- A removable panel on the deck of an outdoor robot. It closes a 170 x 420 mm opening in the 2 mm aluminium cover and carries two push buttons and a key switch.
- Datum: the opening's centre.
- Twelve threaded M4 standoffs, 7.1 mm across, stand 4 mm above the cover: at ±105 mm lengthways with 0, ±100 and ±200 mm across, and at 0 with ±230 mm.
- A soft gasket round the opening is 2 mm high when squeezed.
- Two straps cross the panel and leave 8 mm above the cover. Screw heads must not stand proud.
- Buttons and key switch: M16, on a 27 mm radius about a point 10 mm ahead of the datum, at 100, 220 and 340 degrees from straight ahead, counted to the left. They also pass through a 3 mm aluminium plate, 94 mm across, that lies on the panel.
- Load: a hand leaning with 100 N.
- Full sun and frost: -15 to 60 °C, fitted at 20 °C.
- 20 a year.

Sun and rain call for a plastic that keeps its strength outdoors, so I take ASA sheet. It moves more with heat than the aluminium below: 230 mm x 71 millionths x 40 K is 0.7 mm at the far screws. Tight screws would buckle or crack it.

The panel therefore floats. Its 9.5 mm holes leave 1.2 mm round each standoff, and large washers are screwed down on the standoffs, not on the plastic. They sit in 15 mm pockets, 4 mm deep, which hide washer and head and leave 2 mm of panel beneath.

On a 2 mm gasket, 6 mm of sheet just fills the height under the straps. A 100 N push over the 210 mm between screw rows gives about 13 MPa in a 100 mm strip with two button holes, which ASA bears.

A router cuts the outline, 230 x 480 mm, and all holes, and sinks the pockets. A laser would melt the edges of ASA and give off hydrogen cyanide.

CAD program (build123d, mm):

```python
"""Deck panel. Its underside is z = 0, 2 mm above the cover; x points ahead and y to the left."""

import math
from build123d import *

RIGHT, LEFT = -1, 1
SIDES = (RIGHT, LEFT)
GASKET_GAP = 2
SKIN = 2
DECK_Z = 568
PANEL_X, PANEL_SIZE, PANEL_T = -65, (230, 480), 6
PANEL_TOP = DECK_Z + GASKET_GAP + PANEL_T
PANEL_EDGE = 10
PANEL_PITCH = 100
PANEL_STANDOFF, PANEL_HOLE, PANEL_POCKET = 6, 9.5, 15  # the washers are screwed down on the standoffs, and the panel grows and shrinks under them
PANEL_SEAT = DECK_Z - SKIN + PANEL_STANDOFF
PANEL_SCREWS = ([(PANEL_X + e * (PANEL_SIZE[0] / 2 - PANEL_EDGE), k * PANEL_PITCH) for e in (-1, 1) for k in range(-2, 3)]
                + [(PANEL_X, s * (PANEL_SIZE[1] / 2 - PANEL_EDGE)) for s in SIDES])  # black and sunk
CONTROL_X = -55
BUTTON_CIRCLE = 27
BUTTON_THREAD = 16
AXES = {"x": Vector(1, 0, 0), "y": Vector(0, 1, 0), "z": Vector(0, 0, 1)}
CUT = Mode.SUBTRACT


def across(axis, at):
    """The sketch plane square to an axis; its coordinates are the other two, in the order x, y, z."""
    return {"x": Plane.YZ.offset(at), "y": Plane.XZ.offset(-at), "z": Plane.XY.offset(at)}[axis]


def prism(axis, corners, start, end, radius=0, mode=Mode.ADD):
    """Extrudes an outline along an axis."""
    with BuildSketch(across(axis, start)) as outline:
        with BuildLine():
            FilletPolyline(*corners, radius=radius, close=True) if radius else Polyline(*corners, close=True)
        make_face()
    extrude(outline.sketch, end - start, dir=AXES[axis], mode=mode)


def rounds(axis, centres, d, start, end, mode=Mode.ADD):
    """Extrudes a pattern of circles along an axis."""
    with BuildSketch(across(axis, start)) as circles:
        with Locations(*centres):
            Circle(d / 2)
    extrude(circles.sketch, end - start, dir=AXES[axis], mode=mode)


def holes(axis, centres, d, start=-600, end=600):
    rounds(axis, centres, d, start, end, CUT)


def circle_of(d, count, start=0):
    return [(d / 2 * math.cos(a), d / 2 * math.sin(a)) for a in (math.radians(start + 360 * k / count) for k in range(count))]


def square_of(a, b=None, about=(0, 0)):
    return [(about[0] + i * a / 2, about[1] + j * (b or a) / 2) for i, j in ((-1, -1), (1, -1), (1, 1), (-1, 1))]


BUTTONS = circle_of(2 * BUTTON_CIRCLE, 3, 100)

standoffs = [(x - PANEL_X, y) for x, y in PANEL_SCREWS]
with BuildPart() as p:
    prism("z", square_of(*PANEL_SIZE), 0, PANEL_T, 6)
    holes("z", [(CONTROL_X - PANEL_X + x, y) for x, y in BUTTONS], BUTTON_THREAD + 0.3)
    holes("z", standoffs, PANEL_HOLE)
    holes("z", standoffs, PANEL_POCKET, PANEL_T - (PANEL_TOP - PANEL_SEAT), PANEL_T)

result = p.part
```
